Hold down a 5.1 kg battery in an open tray on a robot that bounces over rough ground. It has to come out on site with one hex key.

Take x from the battery's middle, y from the machine's midplane and heights from the tray floor. The battery is 181 mm long in x, and its top is at 118.1 mm. The tray has M5 threads in its floor at x = ±107, y = 109. A foam pad, 160 by 50 by 5 mm, goes between battery and strap. Squeezed by 1.5 mm it presses with 280 N, which also takes up a battery 1 mm off size. One post of a circuit board, 4.2 mm thick, stands on the floor at x = −101, y = 86. Splash is normal. 80 a year, two on each machine.

Two floor screws and a tall battery lead to a hat shape: a top, two legs and two feet, folded from one strip of 3.04 mm 5052-H32. Two M5 screws release it.

The top's underside is 121.6 mm above the floor, which leaves 3.5 mm for the 5 mm pad. The strap comes down on the floor, so the height sets the squeeze and not the fitter's hand. The top does bow over the pad, by about 0.5 mm on average with the legs' stiffness counted. That leaves 1 mm of squeeze and about 180 N, 3.6 times the battery's weight; a battery 1 mm low gets about 60 N. The legs are 184 mm apart inside, 1.5 mm clear of the battery at each end.

The strip is 63.5 mm wide to carry the pad. Taken as a beam on two supports, the top would see about 77 MPa from the full 280 N, against a yield of 193 MPa. At that width a foot would reach y = 77 and hit the board's post, so the legs taper to 33 mm feet, which end at y = 92.5. The feet's corners are rounded to 4 mm.

The model, in build123d:

```python
"""Battery strap. x = 0 is the battery's middle and z = 0 the tray floor; y = 0 is the strap's own middle, which stands at y = 109 in the tray."""

from build123d import *

SHEET = 3.04
SHEET_BEND = 4
CLEAR = {3: 3.4, 5: 5.5, 6: 6.6, 8: 8.5}
RAIL = 63.5
TRAY_BOTTOM = -RAIL / 2
FLOOR = TRAY_BOTTOM + SHEET
BATTERY = (181, 167, 76)
RISER = 38.1
PAD = (28, 28, 4)  # solid rubber, between the risers and the battery
STRAP_PAD, STRAP_SQUEEZE = (160, 50, 5), 1.5  # closed-cell foam: 280 N when squeezed so far, and room for a battery that is 1 mm off size
BATTERY_Z = FLOOR + RISER + PAD[2]
STRAP_W = 63.5
STRAP_IN = 92
STRAP_UNDER = BATTERY_Z + BATTERY[2] + STRAP_PAD[2] - STRAP_SQUEEZE
STRAP_H = STRAP_UNDER + SHEET - FLOOR
STRAP_FOOT_W, STRAP_FOOT_X, STRAP_SCREW_X, STRAP_TAPER = 33, 116, 107, (14, 34)
GUARD_CORNER = 4
BASE = (Align.CENTER, Align.CENTER, Align.MIN)


def outline(points, plane=Plane.XZ):
    """A sketch through (u, v) corners; a third number rounds that corner."""
    with BuildSketch(plane) as sketch:
        with BuildLine():
            Polyline(*[p[:2] for p in points], close=True)
        make_face()
        for u, v, radius in (p for p in points if len(p) == 3):
            fillet(sketch.vertices().sort_by_distance((u, v, 0))[0], radius)
    return sketch.sketch


def skins(line, thickness, radius):
    """The left and the right face of a sheet whose left face follows the line, bent to that inside radius."""
    ways = [(Vector(b) - Vector(a)).normalized() for a, b in zip(line, line[1:])]
    left, right = [], []
    for point, before, after in zip(line, [ways[0], *ways], [*ways, ways[-1]]):
        mitre = (before + after) * (thickness / (1 + before.dot(after)))
        turn = before.cross(after).Z
        radii = [(), ()] if abs(turn) < 1e-9 else [(radius,), (radius + thickness,)][:: 1 if turn > 0 else -1]
        left.append((*point, *radii[0]))
        right.append((point[0] + mitre.Y, point[1] - mitre.X, *radii[1]))
    return left, right


def bent(line, thickness, radius, plane=Plane.XZ):
    left, right = skins(line, thickness, radius)
    return outline(left + right[::-1], plane)


leg = STRAP_IN + SHEET
half = [(STRAP_FOOT_X, SHEET), (leg, SHEET), (leg, STRAP_H)]
side = [(STRAP_FOOT_W / 2, 0), (STRAP_FOOT_W / 2, STRAP_TAPER[0]), (STRAP_W / 2, STRAP_TAPER[1]), (STRAP_W / 2, STRAP_H)]
with BuildPart() as strap:
    extrude(bent([(-x, z) for x, z in half] + half[::-1], SHEET, SHEET_BEND), STRAP_W / 2, both=True)
    extrude(outline(side + [(-y, z) for y, z in side[::-1]], Plane.YZ), STRAP_FOOT_X, both=True, mode=Mode.INTERSECT)
    ends = strap.edges().filter_by(Axis.Z).group_by(Axis.X)
    fillet(ends[0] + ends[-1], GUARD_CORNER)
    with Locations((-STRAP_SCREW_X, 0), (STRAP_SCREW_X, 0)):
        Cylinder(CLEAR[5] / 2, SHEET, align=BASE, mode=Mode.SUBTRACT)

result = strap.part
```
